Rear end of a 90 mm motor: it carries the rear bearing and lets the leads out. Sizes run inward from its outer face, with positions (across, up) from the shaft.
- Tube: 90 mm outside, 85 mm bore, end at 8.
- Bearing: 30 mm outside, 9 mm wide, from 3 to 12, free to slide. A wave washer behind it needs 1 mm.
- Four M4 × 95 cap screws at 38.5 mm radius on the diagonals; their heads must not stand out.
- A 3 mm pin at (0, 38.5), 6 mm deep from inside, lines up the stator.
- Leads: at (10, −24.5), through a grommet made for an 8 mm hole in a 6 mm wall.
- Nameplate: four 2 mm grooved pins, 4 mm long, on 36 × 25 mm.
- Load: half the rotor's weight and the washer's push.
- 600 a year.

Bearing seat and tube spigot must be concentric, so this is a turned 6061 disc with its holes milled afterwards.

The disc is 90 mm across and 8 mm thick, flush with the tube, with a 1.5 mm radius on its outer edge. An 84.92 mm spigot adds 4 mm of depth. That makes room for a bearing seat 10 mm deep: 9 for the bearing and 1 for the washer, with 2 mm of metal left behind them.

A ring-shaped recess, 6 mm deep, thins the wall to the 6 mm that the grommet needs. The lead hole lies inside that ring.

Each tie screw has a 4.5 mm hole and a head recess 4.2 mm deep, so the 4 mm head sits just below the face. The pin's hole is reamed for a light press. The nameplate's holes are blind, so they don't open the motor to dust.

The model, in build123d:

```python
"""Rear shield."""

import math
from build123d import *

LEAD_IN = 0.5
RUN = 0.08
DOWEL_PRESS = 0.02
CLEAR = {2.5: 2.9, 3: 3.4, 4: 4.5, 6: 6.6}
MOTOR_D = 90
REAR_T, REAR_EDGE = 8, 1.5
SHIELD_SPIGOT = 4
SHIELD_RECESS = (40, 66, 6)  # inside, outside, depth
TIE_R = 38.5
TIE_HEAD_D = 7.5
TIE_HEAD_DEPTH = 4.2
LEAD_HOLE, LEAD_HOLE_D = (10, -24.5), 8
DOWEL_D = 3
DOWEL_SUNK = 6
DOWEL_DRILL = (2.8, 7.5)
MOTOR_BEARING = (10, 30, 9)
WAVE_GAP = 1
STATOR_D = 85
RIVET_HOLES = (36, 25)
RIVET_D = 2
RIVET_L = 4


def square(pitch, across=None):
    """The four corners of a hole pattern."""
    return [(a * pitch / 2, b * (across or pitch) / 2) for a, b in ((1, 1), (-1, 1), (-1, -1), (1, -1))]


def circle_of(radius, angles):
    return [(radius * math.cos(math.radians(a)), radius * math.sin(math.radians(a))) for a in angles]


TIE_HOLES = circle_of(TIE_R, range(45, 360, 90))
DOWEL_HOLE = (0, TIE_R)


def disc(d, z0, z1, mode=Mode.ADD):
    """A round feature along Z on the piece being built."""
    with Locations((0, 0, (z0 + z1) / 2)):
        Cylinder(d / 2, abs(z1 - z0), mode=mode)


def bore(d, z0, z1):
    disc(d, z0, z1, Mode.SUBTRACT)


def rims(piece, *places):
    """The round edges about Z at each (diameter, z)."""
    return [e for e in piece.edges().filter_by(GeomType.CIRCLE) for d, z in places
            if abs(2 * e.radius - d) < 1e-3 and (e.arc_center - Vector(0, 0, z)).length < 1e-3]


def dowel_hole():
    """Reamed as deep as the dowel goes."""
    bore(DOWEL_D - DOWEL_PRESS, 0, DOWEL_SUNK)
    bore(DOWEL_DRILL[0], 0, DOWEL_DRILL[1])


inner = REAR_T + SHIELD_SPIGOT
with BuildPart() as p:
    disc(MOTOR_D, 0, REAR_T)
    fillet(rims(p, (MOTOR_D, 0)), REAR_EDGE)
    disc(STATOR_D - RUN, REAR_T, inner)
    with BuildSketch(Plane.XY.offset(inner)):
        Circle(SHIELD_RECESS[1] / 2)
        Circle(SHIELD_RECESS[0] / 2, mode=Mode.SUBTRACT)
    extrude(amount=-SHIELD_RECESS[2], mode=Mode.SUBTRACT)
    bore(MOTOR_BEARING[1], inner - MOTOR_BEARING[2] - WAVE_GAP, inner)
    chamfer(rims(p, (STATOR_D - RUN, inner), (MOTOR_BEARING[1], inner)), LEAD_IN)
    with Locations(*TIE_HOLES):
        bore(CLEAR[4], 0, inner)
        bore(TIE_HEAD_D, 0, TIE_HEAD_DEPTH)
    with Locations(LEAD_HOLE):
        bore(LEAD_HOLE_D, 0, inner)
    with Locations(Location((*DOWEL_HOLE, inner), (180, 0, 0))):
        dowel_hole()
    with Locations(*square(*RIVET_HOLES)):
        bore(RIVET_D, 0, RIVET_L)

result = p.part
```
